A service hatch closes the underside of a welded aluminium box on a measuring machine. Something must hold the hatch at each end of its opening.

- The opening is 390 mm long, in a 5 mm sheet floor; the box is 100 mm wide inside.
- The hatch is a 5 mm sheet that lies flush in the opening. At each end it has two countersunk M5 x 12 screws, 60 mm apart and 10 mm inside the opening's edge.
- A drive unit 342 mm long leaves through the opening.
- The hatch carries only itself, but is opened for years of service.
- The box is painted after welding.
- Two per hatch, two hatches per machine: 60 a year.

Five millimetres of sheet can't hold a flush hatch by itself, as the hatch lies in the same plane. A bar inside the box, half on the floor and half over the opening, gives it a ledge.

- **Size:** 100 x 40 x 10 mm. It fills the box's width; 20 mm lies on the floor for the weld and 20 mm reaches over the opening. Two such ledges leave 350 mm clear for the 342 mm drive.
- **Threads:** two M5 holes, 60 mm apart and 10 mm from the bar's middle line, right through. The screws pass 5 mm of hatch and have 7 mm left, which the 10 mm bar takes in full.
- **Material and process:** 6061 flat bar, which welds to the aluminium floor. It needs only sawing, drilling in a jig and tapping.

CAD program (CadQuery, mm):

```python
"""Hatch land."""

import cadquery as cq

BOTH = (-1, 1)
SADDLE_ROOM = 100
RIB_T = 10
HATCH_LAND = 40
HATCH_SCREW = (30, 10)


land = (
    cq.Workplane("XY")
    .rect(SADDLE_ROOM, HATCH_LAND)
    .extrude(RIB_T)
    .pushPoints([(s * HATCH_SCREW[0], -HATCH_SCREW[1]) for s in BOTH])
    .circle(5 / 2)
    .cutThruAll()
)

result = land
```
